The front lift of a fire robot is raised by one cylinder that pulls on a 24.7 mm pin between two of these parts, and they pass the pull into a steel cross tube, 60.3 mm outside, that joins the lift arms. From the tube's centre the pin lies 57 mm back toward the arms' pivot and 29 mm above the arms' line; the cylinder's eye is 30 mm wide and 50 mm across, and the parts stand 32 mm apart. At its relief pressure the cylinder pulls with 48 kN, at right angles to the line from tube to pin when the lift is up. It works outdoors, and 50 a year are needed.

Each lever takes half the pull, 24 kN, at 64 mm from the tube's centre. I cut it from 12.7 mm S355 plate and weld it round the tube.

The plate is 64 mm wide between its two ends. The weakest section is at the edge of the tube's hole, 33.6 mm from the pin: 24,100 N × 33.6 mm / 8,670 mm³ = 93 MPa, about a quarter of yield.

Round the pin the radius is 32 mm, leaving 19.5 mm of metal, and the pin presses with 77 MPa. The hole is reamed to 25 mm after laser cutting, 0.3 mm over the pin, since the pin needs a round, smooth seat.

The tube's hole is 60.7 mm, so the lever slides along the tube to its place before welding. The ring round it is almost 14 mm wide, a good land for a fillet weld on both faces. The lever is flat and has no handed features, so both come from the same blank.

The part in CadQuery (millimetres):

```python
"""Lift lever. The origin is the arms' pivot, x runs along the arms' line and y above it; the tube's centre is at x = 250."""

import cadquery as cq

T13 = 12.7
PIN_D = 25  # the pin's hole
LUG_R = 32
RAM_LEVER = 205
TORQUE_TUBE = 60.3
Z = cq.Vector(0, 0, 1)

TUBE_AT, RAM_EYE_AT = (RAM_LEVER + 45, 0), (RAM_LEVER - 12, 29)  # in the arms' plane


def make_lift_lever():
    tube, eye = cq.Vector(*TUBE_AT), cq.Vector(*RAM_EYE_AT)
    way = Z.cross(eye - tube).normalized() * LUG_R
    corners = [tube + way, tube - way, eye - way, eye + way]

    boss = cq.Workplane("XY").pushPoints([TUBE_AT]).circle(TORQUE_TUBE / 2 + 14).extrude(T13)
    lug = cq.Workplane("XY").pushPoints([RAM_EYE_AT]).circle(LUG_R).extrude(T13)
    web = cq.Workplane("XY").polyline([(p.x, p.y) for p in corners]).close().extrude(T13)
    holes = (
        cq.Workplane("XY")
        .pushPoints([TUBE_AT])
        .circle((TORQUE_TUBE + 0.4) / 2)
        .extrude(T13)
        .pushPoints([RAM_EYE_AT])
        .circle(PIN_D / 2)
        .extrude(T13)
    )
    return boss.union(web).union(lug).cut(holes)


result = make_lift_lever()
```
